A rocking drum in a pet hair roller has to be swung over by the cloth itself. Two flexible blades, end to end along the drum, catch the cloth, then sweep up loose hair.

Heights are from the drum's axis:
- The seat is a flat recess at 18 mm, 80.3 × 5.65 mm with round ends, in a drum whose surface is at 19.5 mm.
- Five 3.1 mm holes at 17.5 mm pitch, centred in the recess, go through a 2 mm wall and are countersunk outside. The space behind is free down to the axis, but for a 1 mm partition across the bore between the second and third holes from the drum's middle, 3.7 mm from the second's centre.
- Cloth pads beside the blade reach 20 mm. The blade must stand at least 6 mm beyond them.
- Drag on the pair is up to 15 N, reversing at every stroke. The blade must fold rather than snag.
- No glue; fitted from outside. Used wet at times.
- 600,000 a year.

Folding at every stroke calls for an elastomer, and TPE can be injection moulded in this number.

The fin reaches 27 mm, 7 mm beyond the pads. It is 75 mm long and tapers from 2.2 mm at the root to 1.4 mm at the tip, so the tip yields first. A 1.2 mm radius at the root spreads the fold, and the tip's end corners are rounded.

The foot is 80 × 5.5 mm and 1.3 mm thick. Its long edges come out flush with the drum's surface, so that nothing catches them.

Five 3 mm studs hold it. Each has a 4 mm barb behind the wall, which catches about 0.45 mm all round the hole. A soft stud can't be pushed through, so each runs on into a 2.2 mm tail, by which it is pulled from inside. Parting the mould on the blade's middle plane lets barbs and tails draw without slides.

CAD program (CadQuery, mm):

```python
"""Blade."""

import cadquery as cq

BED_R = 18
BORE_R = 16
BLADE_L = 75
BLADE_R = 27
BLADE_ROOT = 2.2
BLADE_TIP = 1.4
FOOT_L, FOOT_W, FOOT_T = 80, 5.5, 1.3
STUD_R, STUD_COUNT, STUD_PITCH, STUD_BARB, STUD_TAIL_R, STUD_L = 1.5, 5, 17.5, 0.5, 1.1, 11


def turned(*points):
    """A half section in the XZ plane, revolved."""
    return cq.Workplane("XZ").polyline(points).close().revolve(360, (0, 0), (0, 1))


top, barb, end = BED_R + FOOT_T, STUD_R + STUD_BARB, BORE_R - STUD_L
blade = (
    cq.Workplane("YZ")
    .polyline([(-BLADE_ROOT / 2, top), (BLADE_ROOT / 2, top), (BLADE_TIP / 2, BLADE_R), (-BLADE_TIP / 2, BLADE_R)])
    .close()
    .extrude(BLADE_L / 2, both=True)
    .edges("|Y and >Z")
    .fillet(1.2)
)
foot = cq.Workplane("XY", origin=(0, 0, BED_R)).slot2D(FOOT_L, FOOT_W).extrude(FOOT_T)
root = cq.selectors.BoxSelector(
    (-BLADE_L / 2 - 0.2, -BLADE_ROOT / 2 - 0.2, top - 0.1),
    (BLADE_L / 2 + 0.2, BLADE_ROOT / 2 + 0.2, top + 0.1),
    boundingbox=True,
)
blade = blade.union(foot).edges(root).fillet(1.2)  # the root, where the fin folds

# barbed studs, drawn through the drum's wall by their tails
stud = turned(
    (0, BED_R),
    (STUD_R, BED_R),
    (STUD_R, BORE_R),
    (barb, BORE_R),
    (barb, BORE_R - 0.5),
    (STUD_TAIL_R, BORE_R - 3),
    (STUD_TAIL_R, end),
    (0, end),
)
for i in range(STUD_COUNT):
    blade = blade.union(stud.translate(((i - (STUD_COUNT - 1) / 2) * STUD_PITCH, 0, 0)))

result = blade
```
